- Seals a sheet-steel lid on the rim of an outdoor electronics box. Origin: the rim's centre.
- The rim is 526 × 418 mm outside, with a 458 × 358 mm opening.
- A mast stands on the lid at (−169, −210) mm. Under it the rim has a 72 mm wide lug, from y = −173 to −244 mm.
- Lid screws: x = −244, −8 and 229 mm, y = ±192 mm.
- Basket screws: x = −243 and 237 mm, y = −15 and 85 mm.
- Mast screws: four on a 68 mm circle, at 45°.
- At every screw a 12 mm steel washer, 1.6 mm thick, sets the gap between lid and rim.
- Rain, salt spray and mud; the lid is opened for service.
- 20 a year.

The washers fix the gap at 1.6 mm, so the gasket only has to fill it. Closed-cell EPDM foam, 2.5 mm thick, is squeezed by about a third at the screws. Midway between two lid screws, up to 237 mm apart, it bows the 2 mm lid up by some tenths of a millimetre and is squeezed less, so it must be a soft grade. Screw force and the mast's load pass through steel, and the foam is not crushed however tight the screws are.

The gasket is one piece and follows the rim, including the lug under the mast. Strips would leave joints at the corners where water could enter. It is 30 mm wide along the sides and 34 mm at the ends.

Fourteen 12.5 mm holes take the washers with a little play. They also keep the loose washers over the screw holes while the lid goes on; the gasket itself just lies on the rim. At least 3.7 mm of foam remain outside the holes, at the lug's outer edge. On the inside, the two front basket holes come within 1.8 mm of the opening.

It is cut from flat sheet, so 20 a year need no mould.

The model, in CadQuery:

```python
"""Lid gasket. The rim's centre lies at x = -189, y = 0; z runs up from the gasket's underside."""

import math
import cadquery as cq

GASKET_T = 2.5
SPACER_HOLE = 12.5
BOX_X = (-448, 70)
BOX_Y = 207
SHEET_T = 2
FRAME_W = 30
LID_SCREWS = [(x, y) for x in (-433, -197, 40) for y in (-192, 192)]
BASKET_SCREWS = [(x, y) for x in (-432, 48) for y in (-15, 85)]
MAST = (-358, -210)
MAST_PCD = 68
MAST_RIB = 34


def polar(r, angle):
    return r * math.cos(math.radians(angle)), r * math.sin(math.radians(angle))


def ring(pcd, count, start=0):
    """Places on a pitch circle."""
    return [polar(pcd / 2, start + 360 * k / count) for k in range(count)]


def panel(x0, x1, y0, y1, r=0):
    body = cq.Workplane("XY", origin=(x0, y0, 0)).box(x1 - x0, y1 - y0, t, centered=False)
    return body.edges("|Z").fillet(r) if r else body


MAST_SCREWS = [(MAST[0] + x, MAST[1] + y) for x, y in ring(MAST_PCD, 4, 45)]
t = GASKET_T
hole = SPACER_HOLE

y = BOX_Y + SHEET_T
frame = (
    panel(BOX_X[0] - 4, BOX_X[1] + 4, -y, y)
    .cut(panel(BOX_X[0] + FRAME_W, BOX_X[1] - FRAME_W, FRAME_W - y, y - FRAME_W, 6))
    .union(panel(MAST[0] - 36, MAST[0] + 36, MAST[1] - MAST_PCD / 2, MAST_RIB - BOX_Y, 5))
    .faces(">Z")
    .workplane(origin=(0, 0, 0))
    .pushPoints(LID_SCREWS + BASKET_SCREWS + MAST_SCREWS)
    .hole(hole)
)

result = frame
```
